- Carries a display and a circuit board under the steel front shelf of a bench instrument; about 0.1 kg together.
- Datum: x from mid-width, y rearward, z = 0 at the shelf's underside.
- The shelf has three M3 weld studs at y -22, x -96, 0.5 and 102.5. Each has a flange 4.5 across.
- Display: centre (-46, -38.5), M2 holes at 75 × 31. Its board's top is at z -8, and a metal frame of 71.3 × 24.3 rises 7.6 from it. It must be adjustable by 0.5 to centre in the shelf's window.
- Circuit board: centre (51.5, -34.5), M3 holes at 80 × 40, its face at z -6.
- A switch tail comes down through a 15 × 4 shelf slot, long side along y, at (1.5, -38.5).
- Room: x ±113, y -61 to -5.
- Dry interior; 1,000 needed yearly.

Welding eight separate studs to suit a display and a board would fix their position for good. One plate on three studs can be shifted instead. Its holes are 5.5 mm round 4.5 mm flanges, which gives the 0.5 mm of adjustment in every direction.

The plate is flat 1.5 mm aluminium 5052, laser-cut and left bare, since it stays dry and carries only 0.1 kg. It measures 212 × 52 mm and lies against the shelf.

The display's frame ends 8 - 7.6 = 0.4 mm below the shelf, so it has to pass through the plate. The opening is 71.9 × 24.9 mm, 0.3 mm clear all round. Four 3.5 mm holes take clinched M2 posts and four of 4.2 mm take M3 standoffs, so both units are screwed on from below. A 17 × 5 slot passes the switch tail. It is at least 0.5 mm larger on every side than the shelf's slot, which covers the adjustment.

The model, in build123d:

```python
"""Front chassis. z = 0 is its underside."""

from build123d import *

BASE_T = 1.5
M2_CLINCH, M3_CLINCH = 3.5, 4.2  # hole of a self-clinching nut or standoff
PAD_Y = -38.5
WINDOW_X = -46
TAIL_X = 1.5
LCD_HOLES = (75, 31)
LCD_FRAME = (71.3, 24.3, 7.6)
CHASSIS_X, CHASSIS_Y, CHASSIS_R, CHASSIS_GAP = (-103, 109), (-60.5, -8.5), 3, 0.3
CHASSIS_STUDS = [(x, -22) for x in (-96, 0.5, 102.5)]
CHASSIS_HOLE, CHASSIS_SLOT = 5.5, (17, 5)  # it floats on the studs, to centre the display in its window
BOARD_AT = (51.5, -34.5)
BOARD_HOLES = (80, 40)


def corners(at, pitch):
    return [(at[0] + i * pitch[0] / 2, at[1] + j * pitch[1] / 2) for i in (-1, 1) for j in (-1, 1)]


LCD_POSTS = corners((WINDOW_X, PAD_Y), LCD_HOLES)
BOARD_POSTS = corners(BOARD_AT, BOARD_HOLES)

with BuildPart() as chassis:
    with BuildSketch():
        with Locations((CHASSIS_X[0], CHASSIS_Y[0])):
            RectangleRounded(CHASSIS_X[1] - CHASSIS_X[0], CHASSIS_Y[1] - CHASSIS_Y[0], CHASSIS_R, align=(Align.MIN, Align.MIN))
        with Locations((WINDOW_X, PAD_Y)):
            RectangleRounded(LCD_FRAME[0] + 2 * CHASSIS_GAP, LCD_FRAME[1] + 2 * CHASSIS_GAP, 0.5, mode=Mode.SUBTRACT)
        with Locations((TAIL_X, PAD_Y)):
            SlotOverall(*CHASSIS_SLOT, rotation=90, mode=Mode.SUBTRACT)
        for places, d in ((CHASSIS_STUDS, CHASSIS_HOLE), (LCD_POSTS, M2_CLINCH), (BOARD_POSTS, M3_CLINCH)):
            with Locations(*places):
                Circle(d / 2, mode=Mode.SUBTRACT)
    extrude(amount=BASE_T)

result = chassis.part
```
